- Rear shell of a ball-shaped robot head that nods by 15 degrees each way. It comes off backward for service.
- Datum: centre of the head, on the tilt axis, which runs through the ears.
- The front shell meets it in the upright plane through that axis. Its outline there: radius 123 mm sideways, 132 mm up, 111 mm down, cut flat at 112 mm to each side.
- Ear discs, 110 mm across, lie on these flats and join both shells. Each has a 44 mm hole in the middle and four 2.9 mm tapping screws on a 52 mm square, two of them for this part.
- A crown cap, 148 mm across and leaning forward 22 degrees, is fixed to the front shell and stands over its surface.
- Below, a fixed 32 mm spindle enters. A fixed shield of radius 107.5 mm stands inside, round it.
- Load: a guest's hand, 30 N.
- Yearly quantity: 50.

The shell needs a round skin, flat ears and screw bosses inside. I print it in PA12 and paint it, since 50 a year do not carry a mould.

The wall is 2.5 mm, which leaves 1 mm to the fixed shield below. The flats at the ears are 3 mm, with two bosses behind each, 10 mm deep with 2.3 mm pilot holes. The ear discs clamp both shells, so no screw shows on the back.

At 15 degrees the spindle stands 111 x sin 15 = 29 mm off centre. The slot's end is therefore centred 28 mm back and is 38 mm wide, which leaves over 2 mm beside the spindle. The shield closes what the slot opens.

The top is cut out to 147 mm about the crown's own axis. The crown just covers that edge, and nothing hooks, so the shell slides straight back. A 0.4 mm seam parts the two shells.

The part in CadQuery (millimetres):

```python
"""Head back."""

import math
import cadquery as cq

SHELL, WALL = 3, 2.5
SEAM = 0.4
PILOT = 2.3
SPINDLE_D = 32
HEAD_R = 123
HEAD_UP = 132
HEAD_DOWN = 111
CROWN_D = 148
CROWN_LEAN = 22
EAR_X = 112
EAR_BOLTS = 52


def ball(inset):
    """The head's skin, or what lies so deep under it."""
    points = [((HEAD_R - inset) * math.cos(math.radians(a)), ((HEAD_UP if a > 0 else HEAD_DOWN) - inset) * math.sin(math.radians(a))) for a in range(-90, 91, 15)]
    turn = math.radians(60)
    plane = cq.Plane(
        origin=(0, 0, 0),
        xDir=(math.cos(turn), math.sin(turn), 0),
        normal=(math.sin(turn), -math.cos(turn), 0),
    )
    return (
        cq.Workplane(plane)
        .spline(points, tangents=[(1, 0), (-1, 0)], scale=False)
        .close()
        .revolve(360, (0, 0), (0, 1))
    )


def make_head_back():
    shell = ball(0).intersect(cq.Workplane("XY").box(2 * EAR_X, 300, 300))
    shell = shell.cut(ball(WALL).intersect(cq.Workplane("XY").box(2 * (EAR_X - SHELL), 300, 300)))

    # the spindle's slot
    shell = shell.cut(cq.Workplane("XY").slot2D(56 + SPINDLE_D + 6, SPINDLE_D + 6, 90).extrude(-150))

    # the crown lets the back half slide off
    crown = cq.Workplane("XY").circle((CROWN_D - 1) / 2).extrude(150)
    shell = shell.cut(crown.rotate((0, 0, 0), (1, 0, 0), CROWN_LEAN))

    back = cq.Workplane("XY").box(300, 150 - SEAM / 2, 300, centered=(True, False, True))
    shell = shell.intersect(back.translate((0, SEAM / 2, 0)))

    bolts = [(EAR_BOLTS / 2, z * EAR_BOLTS / 2) for z in (1, -1)]
    for s in (1, -1):
        ear = cq.Plane(origin=(s * EAR_X, 0, 0), xDir=(0, 1, 0), normal=(s, 0, 0))
        shell = (
            shell
            .cut(cq.Workplane(ear).circle(44 / 2).extrude(-SHELL))
            .union(cq.Workplane(ear).workplane(offset=-1).pushPoints(bolts).circle(8 / 2).extrude(-9))
            .cut(cq.Workplane(ear).pushPoints(bolts).circle(PILOT / 2).extrude(-10))
        )
    return shell


result = make_head_back()
```
